Three arms lift a glass sheet together, driven by a single jack. This member joins them and passes the jack's force on.

Positions are from its middle:
- Arms, 80 mm wide, lie on its upper side at 0 and ±1030 mm. Each takes up to 1.4 kN m about the tilt axis.
- Two hinge cheeks hold it at ±675 mm.
- The jack acts at -360 mm: 21 kN push and 12 kN pull with every sheet, 100 sheets a day for ten years.
- The top cups, 1870 mm from the tilt axis along the arms, can follow 20 mm of misalignment.
- A cable duct is held on the side toward the hinge by M5 screws, 25 mm above the member's middle, at ±10, ±480, ±950 and ±970 mm.

Yearly need: 120.

Torsion calls for a closed section, and the arms and cheeks want flat faces, so I choose square box section, 120 x 120 x 10, in S355. It is sawn to 2140 mm, flush with the outer arms' outer sides.

Two thirds of the moment, 2.8 kN m, leaves the jack on its longer side. The shear is 2.8 kN m / (2 x 110² x 10) = 12 MPa, and the far arm twists 0.13 degrees from the jack. That is 4 mm at the top cup, well within its 20. The jack's push between the cheeks bends the tube with 5.1 kN m, about 37 MPa.

These nominal stresses are low. The wall is set by the welds, where the force reverses with every sheet: I estimate a range of 150 MPa at the near cheek against 180 allowed, to be tested. The same wall takes eight M5 threads directly, drilled in a jig.

CAD program (CadQuery, mm):

```python
"""Torque tube."""

import cadquery as cq

TORQUE = (120, 120, 10)
ARM = (80, 60, 4)
CORNER = 1.5  # outer corner radius of a tube, in walls
ARM_PITCH = 1030
TORQUE_N = 145
TORQUE_LENGTH = 2 * ARM_PITCH + ARM[0]
WIREWAY_N = 170
WIREWAY_SCREWS = (-480, 480)
WIREWAY_SLOTS = 20
MANIFOLD_Y = (-960, 0, 960)
MANIFOLD_SCREWS = [y + k * WIREWAY_SLOTS / 2 for y in MANIFOLD_Y for k in (-1, 1)]


def tube(size, length):
    """A length of box section along x."""
    w, h, wall = size
    bore = (
        cq.Workplane("XY")
        .box(length, w - 2 * wall, h - 2 * wall)
        .edges("|X")
        .fillet((CORNER - 1) * wall)
    )
    return cq.Workplane("XY").box(length, w, h).edges("|X").fillet(CORNER * wall).cut(bore)


result = (
    tube(TORQUE, TORQUE_LENGTH)
    .copyWorkplane(cq.Workplane("ZX", origin=(0, TORQUE[0] / 2, 0)))
    .pushPoints([(WIREWAY_N - TORQUE_N, y) for y in (*WIREWAY_SCREWS, *MANIFOLD_SCREWS)])
    .hole(5, 1.5 * TORQUE[2])
)
```
